Last housing of a robot arm's wrist: it holds the joint that turns the gripper. Take z from the reducer's output face, along its axis.

- Reducer: 90 mm across, seated at z 48, eight M3 on an 83 circle and two 2.5 mm dowels. Its lip seal, 72 × 90 × 7, sits at the mouth. A 74 mm motor passes through behind.
- Electronics: an 88 mm round board behind the motor.
- Previous joint: a disc 90 across and 16 thick, its axis square to ours at z 98, its inner face 71 from our axis. It has six radial M5 threads at half its thickness. Cables come through its middle.
- Cap: 110 across, on a rim tilted 11° that crosses our axis at z 142.3 and is highest over the disc.

The disc's connection carries 217 N m at peak, in bending and in twist. Site dust and splashes. Yearly need: 200.

Two crossing cylinders with a hollow between them suit a sand casting in A356. A welded body would warp at the seats, and 200 a year doesn't pay for a die.

The barrel is 110 mm across to match the cap, with 7 mm walls round the electronics. A 12 mm thick inner ring takes the reducer's screws, and its 76 mm bore lets the motor through.

The neck is 102 mm across and ends 87 mm from the axis. Its milled socket swallows the whole disc, so the fit carries the bending. Twist puts 217 / (6 × 0.045) = 0.8 kN on each of six countersunk screws. The 6 mm wall round the socket has a section modulus of about 34,000 mm³ after the screw holes: 217,000 / 34,000 = 6 MPa.

The neck's hollow is 74 mm wide. It starts at z 61, 1 mm behind the reducer's ring, so cables pass without weakening that seat.

CAD program (build123d, mm):

```python
"""Flange housing."""

from math import cos, radians, sin, tan
from types import SimpleNamespace as Sizes
from build123d import *

CLEAR = {3: 3.4, 4: 4.5, 5: 5.5, 6: 6.6, 8: 9, 10: 11, 12: 13.5}
SUNK_HEAD = 2.24  # ISO 10642, in diameters
EDGE = 0.5  # lead-in on turned edges
SMALL = Sizes(name="Small", shaft=25, bore=19, collar=28.5, nose=20, bearing=37, spigot=47, width=7, lip=3, stator=60, air=38, body=74, length=50, shield=10, brake=56, brake_h=16,
              encoder_h=8, brake_pcd=49, post_pcd=67, m=3, post=40, spacer=10, tube=16, tube_bore=14, tube_length=130, board=88, flat=33, flange=6, lead_slot=10,
              groove=39, groove_w=1.6, clip_t=1.5, clip_bore=32.2, clip_gap=10)
SIZE_20 = Sizes(size=20, motor=SMALL, d=90, out=72, pcd=83, m=3, nose=13, length=42, out_pcd=62, out_m=4, out_n=6, wave=50, mouth=2, seal=7, seat=76, ratio=100,
                dowel=2.5, dowel_length=16, out_dowel_length=16, out_dowel=4, dowel_pcd=62)
RING_SCREWS = 8
REGISTER_PLAY = 0.16
FORE_D, FORE_WALL, SPIGOT, RADIAL_SCREWS = 110, 5, 30, 6
WRIST_3 = Sizes(gear=SIZE_20, d=110, end=153, neck_z=98, neck_d=102, neck=87, way=74, spigot=False)
WRIST_WALL = 7
WRIST_SEAT = 12
CAP_SLANT = 11
OUTPUT_D, OUTPUT_T = 90, 16
CUT = Mode.SUBTRACT
ON_FLOOR = (Align.CENTER, Align.CENTER, Align.MIN)


def polar(r, angle):
    return r * cos(radians(angle)), r * sin(radians(angle))


def circle_of(pcd, count, first=0, about=(0, 0)):
    return [tuple(c + p for c, p in zip(about, polar(pcd / 2, first + 360 * k / count))) for k in range(count)]


def level(z):
    return Plane.XY.offset(z)


def radial(r, angle, z):
    """The plane that touches a barrel about z, facing outward."""
    return Plane((*polar(r, angle), z), x_dir=(0, 0, 1), z_dir=(*polar(1, angle), 0))


def outline(points, plane=Plane.XY, corner=0):
    with BuildSketch(plane) as sketch:
        Polygon(*(points if area_of(points) > 0 else points[::-1]), align=None)
        if corner:
            fillet(sketch.vertices(), corner)
    return sketch.sketch


def area_of(points):
    return sum(a[0] * b[1] - b[0] * a[1] for a, b in zip(points, points[1:] + points[:1])) / 2


def broken(points, edge=EDGE):
    """A turned section of (diameter, z) as (radius, z), its square outside corners chamfered."""
    corners, out = [Vector(d / 2, z) for d, z in points], []
    for k, b in enumerate(corners):
        into, onward = (b - corners[k - 1]).normalized(), (corners[(k + 1) % len(corners)] - b).normalized()
        outside = edge and b.X > 0 and into.cross(onward).Z * area_of(points) > 0 and abs(into.dot(onward)) < 0.1
        out += [b - into * edge, b + onward * edge] if outside else [b]
    return [(p.X, p.Y) for p in out]


def turned(points, edge=EDGE):
    return outline(broken(points, edge), Plane.XZ)


def discs(plane, spots, d):
    with BuildSketch(plane) as sketch:
        with Locations(*spots):
            Circle(d / 2)
    return sketch.sketch


def rod(d, z0, z1, plane=Plane.XY, spots=((0, 0),), mode=Mode.ADD):
    extrude(discs(plane.offset(z0), spots, d), z1 - z0, mode=mode)


def drill(plane, spots, d, depth):
    """Holes that go down from the plane; a negative depth goes up."""
    extrude(discs(plane, spots, d), -depth, mode=CUT)


def countersink(plane, m, depth, under=0):
    head = SUNK_HEAD * m + 2 * under
    revolve(plane * turned([(0, 0), (head, 0), (CLEAR[m], (CLEAR[m] - head) / 2), (CLEAR[m], -depth), (0, -depth)], 0), Axis(plane.origin, plane.z_dir), mode=CUT)


def seat_z(gear):
    return gear.length + gear.motor.flange


def ring_screws(gear):
    return circle_of(gear.pcd, RING_SCREWS, 180 / RING_SCREWS)


def ring_dowels(gear):
    return [polar(gear.pcd / 2, angle) for angle in (90, 180)]


def reducer_bore(gear, wall):
    """A housing's inside from its mouth to the back of the wall that the reducer is screwed to."""
    return [(gear.d + 2, gear.mouth), (gear.d, gear.mouth + 1), (gear.d, seat_z(gear)), (gear.seat, seat_z(gear)), (gear.seat, seat_z(gear) + wall)]


def reducer_threads(gear, wall):
    drill(level(seat_z(gear)), ring_screws(gear), gear.m, -wall)
    drill(level(seat_z(gear)), ring_dowels(gear), gear.dowel, -wall)


def neck_plane(z):
    """A housing's neck leaves its barrel along +x at that height."""
    return Plane((0, 0, z), x_dir=(0, 0, 1), z_dir=(1, 0, 0))


def neck_screws(z, d, reach):
    return [Plane(neck_plane(z).location * radial(d / 2, 360 * k / RADIAL_SCREWS, reach).location) for k in range(RADIAL_SCREWS)]


def tee(d, z0, z1, neck_d, neck_z, neck, blend):
    """A barrel along z with a neck that blends into it."""
    with BuildPart() as body:
        with Locations((0, 0, z0 - 20)):
            Cylinder(d / 2, z1 - z0 + 40, rotation=(0, 0, 180), align=ON_FLOOR)
        rod(neck_d, 0, neck, neck_plane(neck_z))
        fillet([e for e in body.edges() if e.geom_type not in (GeomType.LINE, GeomType.CIRCLE)], blend)
        split(bisect_by=level(z0), keep=Keep.TOP)
        split(bisect_by=level(z1), keep=Keep.BOTTOM)
    return body.part


FORE_BORE = FORE_D - 2 * FORE_WALL + 1  # only for a housing with a spigot; this one has a socket
SPIGOT_D = FORE_BORE - REGISTER_PLAY


def cap_seam(w):
    """The slanted face between a wrist housing and its cap, highest over the neck."""
    return Plane(Pos(0, 0, w.end - w.d / 2 * tan(radians(CAP_SLANT))) * Rot(0, -CAP_SLANT, 0))


w = WRIST_3

gear, neck, room = w.gear, neck_plane(w.neck_z), w.d - 2 * WRIST_WALL
with BuildPart() as housing:
    add(tee(w.d, gear.mouth, w.end + 2, w.neck_d, w.neck_z, w.neck, 6))
    split(bisect_by=cap_seam(w), keep=Keep.BOTTOM)
    if w.spigot:
        rod(SPIGOT_D, w.neck, w.neck + SPIGOT, neck)
        chamfer(housing.edges().sort_by(Axis.X)[-1], 1)
    revolve(turned([(0, gear.mouth), *reducer_bore(gear, WRIST_SEAT), (room, seat_z(gear) + WRIST_SEAT), (room, w.end + 2), (0, w.end + 2)], 0), mode=CUT)
    rod(w.way, 0, w.neck + SPIGOT, neck, mode=CUT)
    reducer_threads(gear, WRIST_SEAT)
    if w.spigot:
        for plane in neck_screws(w.neck_z, SPIGOT_D, w.neck + SPIGOT / 2):
            drill(plane, [(0, 0)], 5, 10)
    else:
        socket = [(0, w.neck), (OUTPUT_D + 1, w.neck), (OUTPUT_D, w.neck - EDGE), (OUTPUT_D, w.neck - OUTPUT_T), (0, w.neck - OUTPUT_T)]
        revolve(neck * turned(socket, 0), Axis(neck.origin, neck.z_dir), mode=CUT)
        for plane in neck_screws(w.neck_z, w.neck_d, w.neck - OUTPUT_T / 2):
            countersink(plane, 5, 10)

result = housing.part
```
